A talking toy's microphone must hear a child, not the toy's own gears, so something has to hold the capsule and keep vibration out of it. The capsule is a can 6 mm across and 2.7 mm long. Its front carries a dust cloth 4.4 mm across; its back has two 1.3 mm solder pads, 2.2 mm apart, with wires. It goes into a round plastic tube with a 7.4 mm bore, 3.9 mm deep, which ends at a shoulder with a 5.6 mm sound hole. Behind the tube there is free room. Assembly is by hand, without glue, at 100,000 a year, and the capsule must stay put in a 0.9 m fall.

The capsule must touch nothing hard, so it sits in a soft sleeve of silicone, pressed to shape in a rubber mould.

The pocket is 5.65 mm across, 0.35 less than the can, and as long as the can. The sleeve is moulded at 7.46 mm. Stretched over the can it grows to about 7.7 mm, so the 7.4 mm tube squeezes it and holds it by friction alone. A 0.3 mm chamfer leads it in.

In front, 1.2 mm of rubber lies between can and shoulder. At the back a 0.6 mm lip closes over the can's edge, so a fall should not throw it out. The lip stands behind the tube's mouth, where there is room.

One 5 mm hole runs through both ends. It clears the dust cloth by 0.3 mm all round in front, and clears the solder pads and wires behind. Silicone stretches enough for the can to be pushed in past the lip.

The part in CadQuery (millimetres):

```python
"""Microphone boot. Stretched over the capsule, with a lip behind it."""

import cadquery as cq

MIC_BORE = 7.4
BOOT_L = 3.9
BOOT_GRIP = 0.35
BOOT_LIP = 0.6
ELECTRET_MIC_D = 6  # diameter of the can
ELECTRET_MIC_H = 2.7  # height of the can, without terminals and cloth (0.2)
ELECTRET_MIC_FELT = 4.4  # diameter of the dust cloth

can = cq.Workplane("XY").circle((ELECTRET_MIC_D - BOOT_GRIP) / 2).extrude(ELECTRET_MIC_H)

boot = (
    cq.Workplane("XY", origin=(0, 0, -BOOT_LIP))
    .circle(MIC_BORE / 2 + 0.03)
    .extrude(BOOT_L + BOOT_LIP)
    .faces(">Z")
    .edges()
    .chamfer(0.3)
    .cut(can)
    .faces(">Z")
    .workplane(origin=(0, 0, 0))
    .hole(ELECTRET_MIC_FELT + 2 * 0.3)
)

result = boot
```
